The front half of a robot's head cover, 2,000 a year, has to carry a dark visor and hide the equipment inside. From the head's middle (y = 0, front is -y), it meets the rear half flush at y = 0 on a rounded outline 158 mm wide and 196 high, and the visor is bonded on at y = -58, continuing the same surface. A 3 mm bulkhead lies between y = 0 and -3, with 3.4 mm holes at x = ±56, z = ±42 that are open from the rear; four 7 mm camera lenses pass forward at x = ±27 and ±41, z = 68; and the neck, a 50 mm column, turns inside the lower edge. It sees indoor use and the odd knock, and no screws may show from the front.

No load passes through this cover, and its surface is curved, so it is moulded in ABS with 2 mm walls. It draws straight forward with 1° of draft, and its edge stops 0.3 mm short of the middle to leave an even seam.

At the front I turn the wall in to a 2 mm ledge, which gives the visor a flat face to bond on. The ledge has a 98 by 148 mm opening with 13 mm corners, just wide enough for the outer lenses.

The screws come from behind, through the bulkhead. Four long bosses start on its face at y = -3 and run forward to the ledge. Each is cored from the front down to an 11 mm floor with a 2.4 mm hole, where a 2.9 mm tapping screw bites. Coring keeps the bosses from sinking, and the visor hides their mouths. A half-round cut of 53 mm clears the neck by 1.5 mm.

CAD program (CadQuery, mm):

```python
"""Face shell. The visor hides its ledge, and the mouths of its four screw bosses."""

import math
import cadquery as cq

HEAD_WIDTH, HEAD_HEIGHT, HEAD_DEPTH = 158, 196, 164


def polar(radius, angle):
    return radius * math.cos(math.radians(angle)), radius * math.sin(math.radians(angle))


WALL, SEAM = 2, 0.3
DRAFT = 1
PIN_DRAFT = 0.6

FACE_FLOOR = 11
TAPPING_HOLE = 2.4
HEAD_SCREWS, CARRIER_T, VISOR_Y = [(x, z) for x in (-56, 56) for z in (-42, 42)], 3, 58
NECK_HOLE = 53


def front(y):
    """A workplane that looks out of the front, y from the middle."""
    return cq.Workplane("XZ", origin=(0, -y, 0))


def slab(y0, y1):
    return front(y0).rect(600, 600).extrude(y1 - y0)


def slope(degrees):
    return math.tan(math.radians(degrees))


def cones(d, z0, z1):
    """Moulded bosses or holes at the head's screws, that widen from z0 toward z1."""
    height = z1 - z0
    cone = cq.Solid.makeCone(d / 2, d / 2 + height * slope(PIN_DRAFT), height, cq.Vector(0, 0, z0))
    return front(CARRIER_T).pushPoints(HEAD_SCREWS).eachpoint(cone, True)


def quarter_points(a, b, n, count):
    """Points at even steps along a quarter of a section, from the x axis to the y axis; n = 2 is an ellipse, 6 nearly square."""
    rays = [polar(1, k / 2) for k in range(181)]
    fine = [cq.Vector(a * c, b * s, 0) * (abs(c) ** n + abs(s) ** n) ** (-1 / n) for c, s in rays]
    run = [0.0]
    for p, q in zip(fine, fine[1:]):
        run.append(run[-1] + (q - p).Length)
    points = []
    for k in range(count):
        s = run[-1] * k / count
        i = max(j for j, length in enumerate(run) if length <= s)
        points.append(fine[i] + (fine[i + 1] - fine[i]) * ((s - run[i]) / (run[i + 1] - run[i])))
    return [*points, fine[-1]]


def outline(y, half_x, half_z, n):
    """A closed section, y in front of the middle."""
    quarter = quarter_points(half_x, half_z, n, 7)
    half = [*quarter, *(cq.Vector(-p.x, p.y, 0) for p in quarter[-2:0:-1])]
    ring = [*half[3:], *(p * -1 for p in half), *half[:3]]
    points = [cq.Vector(p.x, -y, p.y) for p in ring]
    edge = cq.Edge.makeSpline(points, periodic=True, parameters=list(range(len(points) + 1)))
    return cq.Wire.assembleEdges([edge])


def head_skin(wall=0.0):
    """Half of a rounded box, lofted from the parting to the front of the head."""
    sections = []
    for angle in range(0, 85, 7):
        c, s = polar(1, angle)
        full = (c ** 2.8 + s ** 2.8) ** (1 / 2.8)
        y = (HEAD_DEPTH / 2 - wall) * s / full
        half_x, half_z = ((size / 2 - wall - y * slope(DRAFT)) * c / full for size in (HEAD_WIDTH, HEAD_HEIGHT))
        sections.append(outline(y, half_x, half_z, 3.3))
    return cq.Workplane(obj=cq.Solid.makeLoft(sections))


neck_opening = cq.Workplane("XY", origin=(0, 0, -70)).circle(NECK_HOLE / 2).extrude(-60)
head_shell = head_skin().intersect(slab(SEAM, VISOR_Y)).cut(head_skin(WALL)).cut(neck_opening)

# Bosses and ribs, which end in the middle of a shell's wall.
middle = head_skin(WALL / 2)
ledge = middle.intersect(slab(VISOR_Y - WALL, VISOR_Y))
bosses = middle.intersect(slab(0, VISOR_Y)).intersect(cones(9.6, 0, 90))

window = front(VISOR_Y).box(98, 148, 10).edges("|Y").fillet(13)
screw_holes = front(CARRIER_T - 1).pushPoints(HEAD_SCREWS).circle(TAPPING_HOLE / 2).extrude(FACE_FLOOR + 2)

result = (
    head_shell
    .union(ledge)
    .cut(window)
    .union(bosses)
    .cut(cones(6.6, FACE_FLOOR, 95))
    .cut(screw_holes)
)
```
